Twelve equal teeth form the stator ring of an eight-pole motor, and each tooth is a 26 mm stack of the sheet part wanted here. Every tooth is wound singly before the ring is closed. The rotor is 120.8 mm across and needs 0.6 mm of air. A warm-fitted housing with a 190 mm bore, −0.046/0, must grip the ring by at least 0.09 mm. A 4 mm sprung pin comes in radially through the housing to radius 92 mm, on a tooth's middle. The coil's plastic former has a 17.34 mm opening in the middle of the stack, drafted to 17.11 mm at the stack's ends, and lies between radii 63.67 and 82.83 mm; its outer flange is 41 mm wide. The field alternates at up to 200 Hz. With 12 stacks a motor and 1,500 motors a year, the part is made by the hundred thousand.

At 200 Hz eddy currents call for thin sheet: M400-50A, 0.5 mm thick, 52 to a stack. That makes 936,000 pieces a year, one a stroke from slit coil, with the 3 mm stacking hole as the strip's pilot.

One piece is a 30° sector. The tooth is 17 mm wide, 0.17 mm clear of the former on each side in the middle of the stack and 0.06 mm at its ends, and the yoke begins at 83 mm, just behind its flange. A 28 mm shoe spreads the flux and leaves slots about 3.7 mm wide at the 122 mm bore. The outside is 190.09 mm for the shrink fit.

A round tongue and groove of 1.5 mm radius, with 0.02 mm of play, line up neighbouring teeth. Two grooves in the back sink the welds that hold the stack, and one at each edge sinks the seam to the next tooth. A slot 4 mm wide and 3 mm deep takes the pin.

CAD program (CadQuery, mm):

```python
"""Stator lamination."""

import math
import cadquery as cq

TEETH = 12
LAMINATION_T = 0.5
STATOR_D = 190
STATOR_SHRINK = 0.09
STATOR_BORE = 122
TOOTH_W = 17
SHOE_W = 28
SHOE_TIP = 1.6
SHOE_BACK = 63.5  # from the axis
YOKE_FACE = 83  # from the axis
TONGUE_AT = 90.5  # tongue and groove between neighbours
TONGUE_R = 1.5
WELD_GROOVE_R = 1.5
SEAM_GROOVE_R = 1  # sinks the weld between neighbours
SPRING_PIN_D = 4  # to ISO 8752; it keys the stator to the frame without play
KEYWAY = (SPRING_PIN_D, 3)  # width and depth, down the middle of each back; the pin is sprung against both flanks
KEYWAY_FLOOR = STATOR_D / 2 - KEYWAY[1]
STACKING_HOLE = 3
STACKING_HOLE_AT = 87
PUNCH_R = 0.4


def polar(radius, degrees):
    return radius * math.cos(math.radians(degrees)), radius * math.sin(math.radians(degrees))


def lean(height, degrees):
    """How far a line at that angle moves sideways over that height."""
    return abs(height) * math.tan(math.radians(degrees))


def lamination():
    """One tooth with its part of the yoke, along +x."""
    half, outer, bore = 180 / TEETH, (STATOR_D + STATOR_SHRINK) / 2, STATOR_BORE / 2
    shoe = math.degrees(math.asin(SHOE_W / STATOR_BORE))
    side = [polar(bore, shoe), polar(bore + SHOE_TIP, shoe), (SHOE_BACK, TOOTH_W / 2), (YOKE_FACE, TOOTH_W / 2), (YOKE_FACE, lean(YOKE_FACE, half)), polar(outer, half)]
    other_side = [(x, -y) for x, y in reversed(side)]
    keyway = (
        cq.Workplane("XY")
        .box(2 * KEYWAY[1], KEYWAY[0], LAMINATION_T, centered=(False, True, False))
        .edges("|Z")
        .fillet(PUNCH_R)
        .translate((KEYWAY_FLOOR, 0, 0))
    )
    return (
        cq.Workplane("XY")
        .polyline(side)
        .threePointArc((outer, 0), other_side[0])
        .polyline(other_side[1:], includeCurrent=True)
        .threePointArc((bore, 0), side[0])
        .close()
        .extrude(LAMINATION_T)
        .edges("|Z")
        .filter(lambda edge: edge.Center().x < SHOE_BACK - 1)
        .fillet(PUNCH_R)
        .moveTo(*polar(TONGUE_AT, half))
        .circle(TONGUE_R)
        .extrude(LAMINATION_T)
        .moveTo(*polar(TONGUE_AT, -half))
        .circle(TONGUE_R + 0.02)
        .cutBlind(LAMINATION_T)
        .pushPoints([polar(outer, half / 2), polar(outer, -half / 2)])
        .circle(WELD_GROOVE_R)
        .cutBlind(LAMINATION_T)
        .pushPoints([polar(outer, half), polar(outer, -half)])
        .circle(SEAM_GROOVE_R)
        .cutBlind(LAMINATION_T)
        .cut(keyway)
        .moveTo(STACKING_HOLE_AT, 0)
        .circle(STACKING_HOLE / 2)
        .cutBlind(LAMINATION_T)
    )


result = lamination()
```
